A gripper jaw needs a small lever that a sprue pushes back, so that an inductive sensor switches. Measure from the jaw's pivot, x toward the tip, y outward.

The lever lives in a slot 4.1 wide, floor at y -6.9 (-6.2 up to x 23), open to the back beyond x 35.5. It turns on a 3 mm pin at (16.6, -9.7); a 2 mm pin at (43.4, -8.6) is there to limit it. The jaw's teeth end at y -12.6 and x 47. Sprues touch anywhere from x 19 to 46, with up to 53 N near the root. The facing jaw has a groove 1.8 deep for whatever stands proud.

The sensor's face is at y -2, centred on x 41.5. It is surely on at 1.0 mm and surely off at 1.85 mm. A 2.5 mm spring pushes inward at x 32.7 from y -3 and should be 5.6 long at rest. No hand setting. We build 1,200 a year.

The sensor reads steel best, and C45 plate can be laser-cut, drilled and ground without tooling. Ground to 3.9 mm, the lever has 0.2 mm of play in its slot.

Its face rakes 2.4°, standing 0.3 mm proud at x 19 and 1.4 mm at the end, so a sprue at either place moves it enough. The flag, 7 mm long, rests 2.0 mm from the sensor, safely off. A sprue at the tip closes that to 0.8 mm, one near the root to 0.2 mm, both safely on. Face and flag are ground parallel, located from the two holes, which is why nothing needs setting.

The eye is 3.1 mm, with about 1.4 mm of wall at its thinnest. The other hole is 3.9 mm round a 2 mm pin, so it stops the swing both ways: 1.9 mm over 26.8 mm is 4.1°. The back lies at y -8.6 to give the spring its 5.6 mm.

The part in OpenSCAD (millimetres):

```openscad
// Feeler.

$fn = 96;

SADDLE_Y = -2;
ROOT_PIN = [16.6, -9.7];
STOP_PIN = [43.4, -8.6];
STOP_PIN_D = 2;
SPRING_PIN_LEAD = 0.15;
FEELER_T = 3.9;  // ground on both sides: 0.2 of play in the slot
FEELER_EDGE = 0.3;
FEELER_R = 0.5;
FEELER_HEEL = [13.5, -12.3];
FEELER_KNEE = [19, -12.9];
FEELER_END = 46.2;
FEELER_RAKE = 2.4;  // of its face, which stands 0.3 proud of the teeth at the knee and 1.4 at the end
FEELER_EYE_BACK = -6.6;
FEELER_EYE_END = 18;
FEELER_BACK = -8.6;
FEELER_WAIST_X = 24;
FLAG_X = 41.5;  // centred under the sensor's head
FLAG_L = 7;
FLAG_GAP = 2;
FEELER_EYE_D = 3.1;
FEELER_STOP_D = 3.9;  // the stop pin ends the swing both ways
FEELER_SWING = round((FEELER_STOP_D - STOP_PIN_D) / norm(STOP_PIN - ROOT_PIN) * 180 / PI * 100) / 100;
FEELER_STOP = ROOT_PIN + turn(STOP_PIN - ROOT_PIN, -FEELER_SWING / 2);
FEELER_HOLES = [[ROOT_PIN, FEELER_EYE_D], [FEELER_STOP, FEELER_STOP_D]];

ARC_STEPS = 24;   // per rounded corner
EDGE_STEPS = 16;  // per rounded edge
OVER = 2;         // overlap of the two profiles
eps = 0.01;

function turn(v, a) = [v.x * cos(a) - v.y * sin(a), v.x * sin(a) + v.y * cos(a)];
function unit(v) = v / norm(v);
function xy(corner) = [corner.x, corner.y];

// Points of an arc of radius r that rounds corner p between its neighbours.
function arc(before, p, after, r) =
    let (a = unit(before - p), b = unit(after - p),
         half = acos(a * b) / 2,
         centre = p + unit(a + b) * r / sin(half),
         from = p + a * r / tan(half) - centre,
         to = p + b * r / tan(half) - centre,
         sweep = atan2(cross(from, to), from * to))
    [for (i = [0:ARC_STEPS]) centre + turn(from, sweep * i / ARC_STEPS)];

// A face from corners [x, y] or [x, y, radius].
module outline(corners) {
    n = len(corners);
    polygon([for (i = [0:n - 1])
        each len(corners[i]) == 3
            ? arc(xy(corners[(i + n - 1) % n]), xy(corners[i]), xy(corners[(i + 1) % n]), corners[i][2])
            : [corners[i]]]);
}

slope = tan(FEELER_RAKE);
tip_y = FEELER_KNEE.y - (FEELER_END - FEELER_KNEE.x) * slope;
function flag_y(x) = SADDLE_Y - FLAG_GAP - (x - FLAG_X) * slope;
front = [FLAG_X + FLAG_L / 2, flag_y(FLAG_X + FLAG_L / 2)];
rear = [FLAG_X - FLAG_L / 2, flag_y(FLAG_X - FLAG_L / 2)];

// Face and end, anticlockwise from behind the heel.
before_heel = FEELER_HEEL - (FEELER_KNEE - FEELER_HEEL) / 2;
face_corners = [
    before_heel,
    FEELER_KNEE,
    [FEELER_END, tip_y, FEELER_R],
    [FEELER_END, front.y - (FEELER_END - front.x), FEELER_R],
    front + [-OVER, OVER],
    [before_heel.x, front.y + OVER]
];

// Flag, back and heel, anticlockwise from below the heel.
back_corners = [
    [FEELER_HEEL.x, tip_y - OVER],
    [FEELER_END + OVER, tip_y - OVER],
    [FEELER_END + OVER, flag_y(FEELER_END + OVER)],
    rear,
    [rear.x, FEELER_BACK, FEELER_R],
    [FEELER_WAIST_X, FEELER_BACK, FEELER_R],
    [FEELER_EYE_END, FEELER_EYE_BACK, FEELER_R],
    [FEELER_HEEL.x, FEELER_EYE_BACK, FEELER_R]
];

// Plate with its long edges rounded along the face and round the end.
module rounded_face() {
    hull()
        for (i = [0:EDGE_STEPS]) {
            a = 90 * i / EDGE_STEPS;
            linear_extrude(FEELER_T - 2 * FEELER_EDGE * (1 - sin(a)), center = true)
                offset(delta = -FEELER_EDGE * (1 - cos(a)))
                    outline(face_corners);
        }
}

// Through hole, countersunk at 90 degrees from the top.
module countersunk_hole(d) {
    cylinder(d = d, h = FEELER_T + 2, center = true);
    translate([0, 0, FEELER_T / 2 - SPRING_PIN_LEAD])
        cylinder(r1 = d / 2, r2 = d / 2 + SPRING_PIN_LEAD + eps, h = SPRING_PIN_LEAD + eps);
}

module feeler() {
    difference() {
        intersection() {
            rounded_face();
            linear_extrude(FEELER_T + 2, center = true)
                outline(back_corners);
        }
        for (hole = FEELER_HOLES)
            translate(hole[0])
                countersunk_hole(hole[1]);
    }
}

feeler();
```
